Each strut of a laboratory positioner needs a light, clean housing over its motor and screw. It stands on a case 72 mm wide that reaches from 33 mm inboard of the strut's axis to 90 mm outboard, with 14 mm corners inboard and a round nose of 36 mm radius. Inside, a 42 mm square motor stands 54 mm outboard and ends 90 mm up; its 36 mm encoder ends at 106 mm. A 44 mm tube on the strut's axis comes out at the top, 185.5 mm up. Above the motor, other parts of the machine swing close by, so the housing should be slim there. M2.5 threads in the sides of a lid, 5 mm up, at 2 mm inboard and 39 mm outboard, 2.8 mm inside the case's edge, take its fastening. The housing must slide up along the tube for greasing. 240 are needed a year.

At 240 a year of one shape, a mould should pay, so the cover is injection moulded in white ABS with a wall of 2.5 mm.

The shape has to leave a core that draws along the strut. Every section is therefore no larger than the one below it: the sides taper by 1°, and the whole foot is open. The foot repeats the case's outline, so the two meet flush.

Outboard, the wall runs straight past most of the motor. From 79 to 175 mm it sweeps in to a neck about 66 mm wide, passing the encoder with about 3 mm to spare and leaving the space above it free.

The top is closed at 184.5 mm except for a 44.6 mm hole, which gives the tube 0.3 mm all round, so the cover slides up without being taken off. Four 2.9 mm holes, two on each side, are drilled in a jig. Moulding them would need side cores.

CAD program (FreeCAD, mm):

```python
"""Cover. Its foot, on the case's top, lies at z = 39; z runs up along the strut's axis, and y outboard."""

import math
import FreeCAD as App
import Part
from FreeCAD import Vector

CLEAR = {2.5: 2.9, 3: 3.4, 4: 4.5, 5: 5.5, 8: 9}  # ISO 273 medium
CASE_Z, CASE_H, CASE_HALF, CASE_INBOARD, CASE_NOSE, CASE_CORNER = 18, 21, 36, 33, 54, 14
LID_Z = CASE_Z + CASE_H
COVER_TOP, COVER_WALL, COVER_TAPER, COVER_SWEEP, COVER_EDGE = 223.5, 2.5, 3.3, (118, 214), 2  # a taper of 1 degree for the mould
COVER_SCREWS_Y, COVER_SCREWS_Z = (-2, 39), 44
TUBE_D = 44


def drilled(d, depth, start, direction):
    """A hole's cylinder, from its mouth inwards."""
    return Part.makeCylinder(d / 2, depth, start, direction)


def strut_outline(inset=0.0, nose=CASE_NOSE):
    """The outline that case, lid and cover share: two corners inboard, a round nose outboard."""
    x, r, y = CASE_HALF - inset, CASE_CORNER - inset, CASE_CORNER - CASE_INBOARD
    m = r * math.sqrt(0.5)
    curves = [
        Part.LineSegment(Vector(x, y, 0), Vector(x, nose, 0)),
        Part.Arc(Vector(x, nose, 0), Vector(0, nose + x, 0), Vector(-x, nose, 0)),
        Part.LineSegment(Vector(-x, nose, 0), Vector(-x, y, 0)),
        Part.Arc(Vector(-x, y, 0), Vector(r - x - m, y - m, 0), Vector(r - x, y - r, 0)),
        Part.LineSegment(Vector(r - x, y - r, 0), Vector(x - r, y - r, 0)),
        Part.Arc(Vector(x - r, y - r, 0), Vector(x - r + m, y - m, 0), Vector(x, y, 0)),
    ]
    return Part.Wire([c.toShape() for c in curves])


COVER_HOLES = [(Vector(side * CASE_HALF, y, COVER_SCREWS_Z), Vector(-side, 0, 0)) for side in (-1, 1) for y in COVER_SCREWS_Y]


def cover_sections(wall, top):
    """The cover's nose sweeps in from the motor to the neck, and its sides taper for the mould."""
    low, high = COVER_SWEEP
    for k in range(25):
        z = LID_Z + (top - LID_Z) * k / 24
        t = min(max((z - low) / (high - low), 0), 1)
        slope = CASE_NOSE * 6 * t * (1 - t) / (high - low)
        nose = CASE_NOSE * (1 - t * t * (3 - 2 * t)) - wall * (math.hypot(1, slope) - 1)
        outline = strut_outline(wall + COVER_TAPER * (z - LID_Z) / (COVER_TOP - LID_Z), nose)
        yield outline.translated(Vector(0, 0, z))


def cover_skin():
    """The cover's outer body and the room inside it."""
    outside, room = list(cover_sections(0, COVER_TOP)), list(cover_sections(COVER_WALL, COVER_TOP - COVER_WALL))
    body = Part.makeLoft(outside, True, False, False, 8)
    top_edges = [e for e in body.Edges if e.CenterOfMass.z > COVER_TOP - 1]
    body = body.makeFillet(COVER_EDGE, top_edges)
    inside = Part.makeLoft(room, True, False, False, 8)
    return body, inside


COVER_BORE = TUBE_D + 0.6

body, room = cover_skin()
cover = body.cut(room)
cover = cover.cut(drilled(COVER_BORE, 2 * COVER_WALL, Vector(0, 0, COVER_TOP), Vector(0, 0, -1)))
for start, direction in COVER_HOLES:
    cover = cover.cut(drilled(CLEAR[2.5], 2 * COVER_WALL, start, direction))

result = cover
Part.show(result)
```
